- Carries the blade motor of a robotic mower and slides 30 mm down to set the cutting height, without turning.
- Datum: blade axis; heights above ground at the highest setting, mm.
- Guide: bore 75.5 from z 88 to 120, with two opposite keyways, 6.3 wide and 3.2 deep.
- Motor: 48 diameter, 50 long, standing on z 77; 22 pilot, four self-sealing M3 screws from below on a 38 circle, through the floor, each with an O-ring under its head; 8 mm shaft.
- Shaft seal 8 × 22 × 7 below the motor.
- Lifting nut on top at z 166: two 2.9 screws at 41.5 radius, across the keyways.
- Blade guard underneath at z 74: six 2.9 screws at 30 radius; it also clamps a bellows against the cup's lower edge.
- Loads: 0.13 N m motor torque, blade strikes, 30 N lifting force.
- Wet clippings below, dry above. 40,000 a year.

The cup is bearing surface, motor mount and water barrier at once. Glass-filled nylon, PA6-GF30, is stiff enough for the motor and moulds all of it in one piece.

It is 75 mm across and 92 mm long, so the whole length of the guide stays engaged over the 30 mm travel. Draft on the outside would make the fit change with height, so there is none. The mould instead splits along the axis into two halves, with a core from each end.

Two keys, 6 mm wide and 1.6 mm proud, take the motor's torque. They run almost the full length and stay in the keyways at every setting.

The wall is 2.5 mm at the top, thicker further down, and the floor 3 mm. A collar below the floor holds the shaft seal. The six guard screws go into blind bosses that stand up inside, so they open no way for water. Two ears at the top take the lifting nut's screws.

The model, in FreeCAD:

```python
"""Motor cup."""

import math
import FreeCAD as App
import Part
from FreeCAD import Vector

WALL = 3
SMALL = (2.9, 2.3, 3.3, 6.4)
PILOT_D = 22
PILOT_PLAY = 0.2
CUP_R, CUP_Z, CUP_TOP, CUP_KEY, CUP_EAR = 37.5, 74, 166, 6, 41.5
GUIDE_Z = (88, 113.5, 120)
BLADE_PCD = 38
GUARD_SCREW_R = 30


def tan(degrees):
    return math.tan(math.radians(degrees))


def polar(r, degrees):
    return r * math.cos(math.radians(degrees)), r * math.sin(math.radians(degrees))


def block(x0, x1, y0, y1, z0, z1):
    return Part.makeBox(abs(x1 - x0), abs(y1 - y0), abs(z1 - z0), Vector(min(x0, x1), min(y0, y1), min(z0, z1)))


def peg(at, d, long, draft=0.0):
    """A round boss or hole that is d across at its start and narrows by its draft."""
    way = Vector(0, 0, math.copysign(1, long))
    if draft:
        return Part.makeCone(d / 2, d / 2 - abs(long) * tan(draft), abs(long), Vector(*at), way)
    return Part.makeCylinder(d / 2, abs(long), Vector(*at), way)


def both(shape):
    return [shape, shape.mirror(Vector(0, 0, 0), Vector(1, 0, 0))]


def guard_screws():
    return [polar(GUARD_SCREW_R, a) for a in range(30, 360, 60)]


cup = peg((0, 0, CUP_Z), 2 * CUP_R, CUP_TOP - CUP_Z)
cup = cup.fuse(peg((0, 0, CUP_Z), PILOT_D + 5.4, -8, draft=0.6))

# Two keys that run in the guide, and two ears for the nut.
key_z = GUIDE_Z[0] - 4
key_points = [
    Vector(-CUP_KEY / 2, CUP_R - 1, key_z),
    Vector(CUP_KEY / 2, CUP_R - 1, key_z),
    Vector(CUP_KEY / 2 - 0.1, CUP_R + 1.6, key_z),
    Vector(0.1 - CUP_KEY / 2, CUP_R + 1.6, key_z),
]
key = Part.Face(Part.makePolygon(key_points + key_points[:1])).extrude(Vector(0, 0, CUP_TOP - 2 - key_z))
cup = cup.multiFuse([
    key,
    key.rotated(Vector(0, 0, 0), Vector(0, 0, 1), 180),
    *both(peg((CUP_EAR, 0, CUP_TOP), SMALL[3] + 0.6, -11)),
    *both(block(CUP_R - 1, CUP_EAR, -2, 2, CUP_TOP - 11, CUP_TOP)),
]).removeSplitter()

cup = cup.cut(peg((0, 0, CUP_TOP), 2 * CUP_R - 5, CUP_Z + WALL - CUP_TOP, draft=0.55))
cup = cup.multiFuse([peg((*at, CUP_Z + 1), SMALL[3] + 2.6, 9.5, draft=0.6) for at in guard_screws()]).removeSplitter()

holes = [
    peg((0, 0, CUP_Z - 9), PILOT_D, 9),
    peg((0, 0, CUP_Z), PILOT_D + PILOT_PLAY, 4),
    *(peg((*polar(BLADE_PCD / 2, a), CUP_Z - 1), 3.4, 5) for a in range(0, 360, 90)),
    *(peg((*at, CUP_Z), SMALL[1], 8, draft=0.6) for at in guard_screws()),
    *both(peg((CUP_EAR, 0, CUP_TOP), SMALL[1], -8.5, draft=0.6)),
]
for hole in holes:
    cup = cup.cut(hole)

result = cup.removeSplitter()
Part.show(result)
```
